Design the inner end of a folding quadcopter arm: it turns on the hinge and holds the arm's tube. Quantity is 400 a year.

Origin on the hinge axis at mid-height, X along the arm, Z up. The fork that takes it is 46.2 mm high inside, with an 8 mm steel pin through it. Behind the pin you have 28 mm of radius. Two bought flanged bushes run on the pin: 10 mm outside, 7.5 long overall, with a flange 15 across and 1 thick.

A fixed 5 mm upright pin must stop the arm at both ends of its 85° swing. Seen from the arm, it stands at (-15.1, 16.5) when open and at (15.1, 16.5) when folded.

The tube is 38.1 mm outside, 36.3 inside, and starts at x = 28.8. Two 5 mm leads and a 3 mm cable pass beside the hinge pin into it. The motor lifts 150 N at x = 477. Dew and dust are normal.

The stop pin's two places both lie 16.5 mm to the left of the arm's axis, so one straight side at y = 14 meets it open and folded. A heel carries that side back to x = -20, inside the 28 mm allowed.

The root is milled from 6061-T6, 44 mm high, so with both bush flanges it fills 46.0 of the 46.2 mm. A 30 mm slot splits it into two 7 mm lugs and lets the leads pass the pin. The lift's 72 N m loads each bush with about 1.9 kN, or 31 MPa.

The tube is bonded into a socket 56 mm deep, bored 0.2 mm over for the glue. The moment there is 63 N m, and the peak pressure 6M/(dL²) is only about 3 MPa. A wall of 2.15 mm is therefore enough. An M4 bolt crosses tube and socket as a second hold, with small flats above and below for its head and nut. Behind the tube a 28 mm bore carries the leads through.

CAD program (CadQuery, mm):

```python
"""Arm root. Two lugs on the hinge pin, and the tube's socket. The lugs' straight side meets the stop pin, open and folded."""

import math
import cadquery as cq

CLEAR = {3: 3.4, 4: 4.5, 5: 5.5, 6: 6.6}
LEAD_IN = 0.5


def polar(r, angle):
    return r * math.cos(math.radians(angle)), r * math.sin(math.radians(angle))


def tangent(point, r, side, centre=(0, 0)):
    """Where a line from the point touches a circle, anticlockwise (1) or clockwise (-1) from it."""
    dx, dy = point[0] - centre[0], point[1] - centre[1]
    x, y = polar(r, math.degrees(math.atan2(dy, dx) + side * math.acos(r / math.hypot(dx, dy))))
    return centre[0] + x, centre[1] + y


MOTOR_XY = 500
HINGE = (260, 88)
ARM_LENGTH = math.dist(HINGE, (MOTOR_XY, MOTOR_XY))
BAY = 60  # length and width of the box that cuts the slot, larger than the lugs
BLOCK_CORNER_R = 6.5
HINGE_PIN = 8
TUBE_D = 38.1
TUBE_LENGTH = 396
GLUE_GAP = 0.2  # on the diameter
SOCKET_R = 21.3
MOUNT_SEAT = -52  # the tube's end, from the motor axis
ROOT_SEAT = ARM_LENGTH + MOUNT_SEAT - TUBE_LENGTH
ROOT_HALF, ROOT_TONGUE, ROOT_TAIL = 22, 14, -20
ROOT_SHOULDER, ROOT_NECK, ROOT_END = 24, 30, 85
ROOT_SLOT, ROOT_SLOT_END, ROOT_FLAT = 30, 22, 5
ROOT_BOLT_X = 58
CABLE_BORE = 28
HINGE_BUSH = (HINGE_PIN, 10, 7.5, 15)  # bore, outside, length, flange


def socket_profile(workplane, top, top_flat, bottom, bottom_flat):
    """A tube socket seen from its end: a circle drawn out to a flat above and a flat below."""
    right = [(bottom_flat, bottom), tangent((bottom_flat, bottom), SOCKET_R, 1), tangent((top_flat, top), SOCKET_R, -1), (top_flat, top)]
    left = [(-y, z) for y, z in reversed(right)]
    return (
        workplane.moveTo(*left[2])
        .lineTo(*left[3])
        .lineTo(*right[0])
        .lineTo(*right[1])
        .threePointArc((SOCKET_R, 0), right[2])
        .lineTo(*right[3])
        .lineTo(*left[0])
        .lineTo(*left[1])
        .threePointArc((-SOCKET_R, 0), left[2])
        .close()
    )


heel = (ROOT_TAIL, 2)
heel_tangent = tangent(heel, ROOT_TONGUE, 1)
root = (
    cq.Workplane("XY")
    .moveTo(*heel_tangent)
    .lineTo(*heel)
    .lineTo(ROOT_TAIL, ROOT_TONGUE)
    .lineTo(ROOT_SHOULDER, ROOT_TONGUE)
    .lineTo(ROOT_SHOULDER, ROOT_HALF)
    .lineTo(ROOT_NECK, ROOT_HALF)
    .lineTo(ROOT_NECK, -ROOT_HALF)
    .lineTo(ROOT_SHOULDER, -ROOT_HALF)
    .lineTo(ROOT_SHOULDER, -ROOT_TONGUE)
    .lineTo(0, -ROOT_TONGUE)
    .tangentArcPoint(heel_tangent, relative=False)
    .close()
    .extrude(ROOT_HALF, both=True)
)
inner_corners = cq.selectors.BoxSelector(
    (ROOT_SHOULDER - 1, -ROOT_TONGUE - 1, -1), (ROOT_SHOULDER + 1, ROOT_TONGUE + 1, 1)
)
root = root.edges("|Z").edges(inner_corners).fillet(BLOCK_CORNER_R)
root = root.edges("|Z").edges("<X").fillet(3)

neck = cq.Workplane("YZ", origin=(ROOT_NECK, 0, 0))
root = root.union(socket_profile(neck, ROOT_HALF, ROOT_FLAT, -ROOT_HALF, ROOT_FLAT).extrude(ROOT_END - ROOT_NECK))
root = root.cut(cq.Workplane("XY").box(BAY, BAY, ROOT_SLOT).translate((ROOT_SLOT_END - BAY / 2, 0, 0)))

root = (
    root.copyWorkplane(cq.Workplane("YZ", origin=(ROOT_END, 0, 0)))
    .hole(TUBE_D + GLUE_GAP, ROOT_END - ROOT_SEAT)
    .faces(">X")
    .edges(cq.selectors.RadiusNthSelector(0))
    .chamfer(LEAD_IN)
    .copyWorkplane(cq.Workplane("YZ", origin=(ROOT_END, 0, 0)))
    .hole(CABLE_BORE, ROOT_END - ROOT_SLOT_END)
    .copyWorkplane(cq.Workplane("XY", origin=(0, 0, ROOT_HALF)))
    .hole(HINGE_BUSH[1])
    .copyWorkplane(cq.Workplane("XY", origin=(ROOT_BOLT_X, 0, ROOT_HALF)))
    .hole(CLEAR[4])
)

result = root
```
